- Holds the charging socket under the tail of a small walking robot, facing the floor.
- Origin: centre of the socket's face; x across, y aft, z up, in mm.
- Socket: 12.5 x 4 x 4 with round ends; two pins, 2.8 apart, stand 1.6 out of its back and need wires.
- Frame plate: 0.8 thick, centred at y = -0.4. It has two feet, from x = 8.4 to 11.5 on each side, which end at z = 1.7.
- Frame wires: two, 1.0 in diameter, upright at x = ±11, y = 0.5, ending at z = 0.7. They are soldered along the backs of the plate's feet before the block goes on.
- A servo motor's ring, 5.4 in diameter, lies across at y = -4.2, z = 6.9. A battery lies above z = 5.6, from y = 2.15 aft, behind the socket's pins.
- The plug pulls off downward at 3 N.
- Two a year, with no tooling.

This block has to fit a socket, two plate feet and two wires at once, in a shape that no bar or sheet gives. For two a year I print it in black resin, which also insulates the socket's pins from the metal frame.

The block is 22 x 5.6 x 4.8 mm. The pocket opens downward and is 0.2 mm larger than the socket, with 0.7 mm walls at front and back. Above it is a 0.8 mm roof that takes the push of the plug, with a window of 5.6 x 1.4 mm for the pins.

The feet stand in slits 1.0 mm wide, on floors at z = 1.7, so the frame sets the height while the glue cures. The wires lie in 1.05 mm grooves in the block's ends. All of it is glued. The socket alone has over 100 mm² of wall to hold 3 N.

The block has to slide on over the solder between wires and feet. With slits and grooves alone, an edge of resin would come within 0.1 mm of each foot and 0.03 mm of its wire, just where the solder's fillet lies, and would stop the block. A round relief, 1.2 mm in diameter, takes each edge away. It clears a fillet of 0.5 mm by 0.1 mm. It runs through the whole height of the block, as solder also creeps under the foot's end. Each foot keeps at least 1.5 mm of its length on the floor.

The upper long edges are rounded by 1 mm. A sharp front corner would run into the servo motor's ring. Rounded, it clears by about 0.2 mm.

The part in build123d (millimetres):

```python
"""Socket holder. The origin is the block's centre, 2.4 mm above the brief's; the axes run the same way."""

import math
from build123d import *

BASE = (Align.CENTER, Align.CENTER, Align.MIN)
COPPER_D = 1.0
SHEET = 0.8  # thickness of the frame plate
SOLDER_GAP = 0.05  # play on the diameter of a wire's groove; here the wire is glued
SOLDER_ROOM = 0.6  # radius of the relief round the solder between a foot and its wire: a 0.5 fillet and 0.1 play
SERVOS_Y = (-24, 26)
SERVO_BOARD = (16.4, 12, 0.7)
SERVO_BOARD_Y = 3.6
SERVO_HOLES = (14, 9.6)
BEARER_Y, YOKE_Y = (y + math.copysign(SERVO_BOARD_Y + SERVO_HOLES[1] / 2, y) for y in SERVOS_Y)
RAIL_END = (11, YOKE_Y + (SHEET + COPPER_D) / 2, 8.4)
WIRE_SEAT = COPPER_D + SOLDER_GAP
YOKE_INSIDE, YOKE_FOOT = SERVO_BOARD[0] / 2 + 0.2, (RAIL_END[0] + COPPER_D / 2, 9.4)
HOLDER, HOLDER_Y, HOLDER_Z, HOLDER_FLOOR = (2 * RAIL_END[0], 5.6, 4.8), YOKE_Y + SHEET / 2, 10.1, 0.8
SOCKET, SOCKET_PITCH, SOCKET_PIN, SOCKET_PLAY = (12.5, 4, 4), 2.8, (0.7, 1.6), 0.2
SOCKET_TOP = HOLDER_Z + HOLDER[2] / 2 - HOLDER_FLOOR

with BuildPart() as holder:
    Box(*HOLDER)
    for level, radius in ((-1, 1), (0, 0.4)):
        fillet(holder.edges().filter_by(Axis.X).group_by(Axis.Z)[level], radius)
    with Locations((0, RAIL_END[1] - HOLDER_Y)), GridLocations(HOLDER[0], 0, 2, 1):  # grooves for the ends of the frame wires
        Hole(WIRE_SEAT / 2)
    with GridLocations(HOLDER[0] - COPPER_D, 0, 2, 1):  # reliefs for the solder, in line with the backs of the feet and the inner sides of the wires
        Hole(SOLDER_ROOM)
    with Locations((0, YOKE_Y - HOLDER_Y, YOKE_FOOT[1] - HOLDER_Z)), GridLocations(HOLDER[0], 0, 2, 1):  # slits, on whose floors the frame plate's feet stand
        Box(HOLDER[0] - 2 * YOKE_INSIDE + SOCKET_PLAY, SHEET + SOCKET_PLAY, HOLDER[2], align=BASE, mode=Mode.SUBTRACT)
    with BuildSketch(Plane.XY.offset(SOCKET_TOP - HOLDER_Z)):  # pocket, open below
        SlotOverall(SOCKET[0] + SOCKET_PLAY, SOCKET[1] + SOCKET_PLAY)
    extrude(amount=-SOCKET[2], mode=Mode.SUBTRACT)
    Box(2 * SOCKET_PITCH, 2 * SOCKET_PIN[0], HOLDER[2], mode=Mode.SUBTRACT)  # window for the pins

result = holder.part
```
